At a jib's tip a lift unit is clamped between a fixed backing plate and a loose front jaw. You have the jaw.

Looking at the tip, with the boom's centre line as datum, six M6 screws pass through it at 56 to each side, at heights 42, -30 and -140. They have 12 mm washers, run past the lift unit into the backing plate, and are tightened to 7 N m, about 5.8 kN each. The lift unit is an upright profile 100 wide. Its depth varies from 106 to 111 mm between makes, so the jaw has to follow along the screws. Weight is carried elsewhere; the jaw only presses. Fitters hold it with one hand while starting the screws. We make 40 jibs a year, each with one jaw, for dry indoor use.

Each screw pulls 6 mm outside the profile's edge, which bends the jaw by 5.8 kN × 6 mm = 35 N m. Counting only a 24 mm strip at each screw, an 8 mm plate sees 137 MPa. 6061-T6 takes that, and the jaw weighs about 0.6 kg, light enough for one hand.

The plate is 128 × 220. To the sides it extends 8 mm beyond the screws' centres, enough for the 12 mm washers. Above and below it reaches 16 and 22 mm past them, so the profile is gripped over the whole height of the screw pattern.

The six holes are plain 6.6 mm clearance holes. The jaw slides on the screws and finds its own place on a profile of any depth from 106 to 111. It is a flat part with rounded corners, laser-cut and drilled.

CAD program (CadQuery, mm):

```python
"""Counter plate."""

import cadquery as cq

PLATE_R = 8
STAYS = [(x, y) for x in (-56, 56) for y in (42, -30, -140)]
COUNTER_W, COUNTER_UP, COUNTER_DOWN, COUNTER_T = 128, 58, 162, 8
CLEAR = {4: 4.5, 5: 5.5, 6: 6.6, 8: 9, 10: 11, 12: 13.5, 14: 15.5, 16: 17.5, 20: 22}  # ISO 273


result = (
    cq.Workplane("XY")
    .center(0, (COUNTER_UP - COUNTER_DOWN) / 2)
    .rect(COUNTER_W, COUNTER_UP + COUNTER_DOWN)
    .extrude(COUNTER_T)
    .edges("|Z")
    .fillet(PLATE_R)
    .cut(
        cq.Workplane("XY")
        .pushPoints(STAYS)
        .circle(CLEAR[6] / 2)
        .extrude(COUNTER_T)
    )
)
```
